At each end of a robot's steel beam something has to catch the carriage's shock absorber, which takes 600 J over 50 mm. Its 22 mm head arrives level, on an axis 18 mm above the beam's top; measured from that axis, a guide rail begins 39.5 mm to one side and rack teeth 32 mm to the other, and the beam's wall is 16 mm thick. The robot runs in oil mist, and 600 pieces are needed a year.

600 J over 50 mm is a mean force of 12 kN, so this is a solid block. Under the 22 mm head the pressure is 12,000/380 = 32 MPa, which 6061-T6 bears easily. It is milled in two set-ups and anodised against the oil mist.

The head covers 7 to 29 mm above the beam; the block is 32 mm high, so the head lands fully on it. A width of 56 mm leaves 4 mm to the rack's teeth and more to the rail. The length of 80 mm lies along the push and keeps the block from tipping.

Two M10 screws stand in line with the push, 44 mm apart, with heads sunk 12 mm. Friction holds about 8 kN; beyond that the screws bear in shear, at 12,000/(2 x 58) = 103 MPa. M10 x 35 screws reach 15 mm into the wall.

CAD program (build123d, mm):

```python
"""Stop block."""

from build123d import *

CLEAR = {3: 3.4, 4: 4.5, 5: 5.5, 6: 6.6, 8: 9, 10: 11, 12: 13.5, 16: 18}
SPOT = {3: 6.5, 4: 8, 5: 10, 6: 11, 8: 15, 10: 18}  # counterbores


def grid(firsts, seconds):
    return [(a, b) for a in firsts for b in seconds]


def both(size, middle=0):
    return (middle - size, middle + size)


STOP_L, STOP_W, STOP_H = 80, 56, 32
STOP_SCREWS = grid(both(22), (0,))
DOWN = (Align.CENTER, Align.CENTER, Align.MAX)
WAYS = {"+x": (1, 0, 0), "-x": (-1, 0, 0), "+y": (0, 1, 0), "-y": (0, -1, 0), "+z": (0, 0, 1), "-z": (0, 0, -1)}


def spots(way, at, points):
    """Places on the face that looks that way and lies at that coordinate; points are the other two coordinates, in the order x, y, z."""
    k = "xyz".index(way[1])
    return [Location(Plane((*p[:k], at, *p[k:]), x_dir=(0, 1, 0) if k == 0 else (1, 0, 0), z_dir=WAYS[way])) for p in points]


def drill(places, d, depth):
    with Locations(*places):
        Cylinder(d / 2, depth, align=DOWN, mode=Mode.SUBTRACT)


def counterbore(places, d, thickness, sink=None):
    drill(places, CLEAR[d], thickness)
    drill(places, SPOT[d], sink or d + 0.5)


with BuildPart() as stop:
    with BuildSketch():
        RectangleRounded(STOP_L, STOP_W, 6)
    extrude(amount=STOP_H)
    counterbore(spots("+z", STOP_H, STOP_SCREWS), 10, STOP_H, 12)

result = stop.part
```
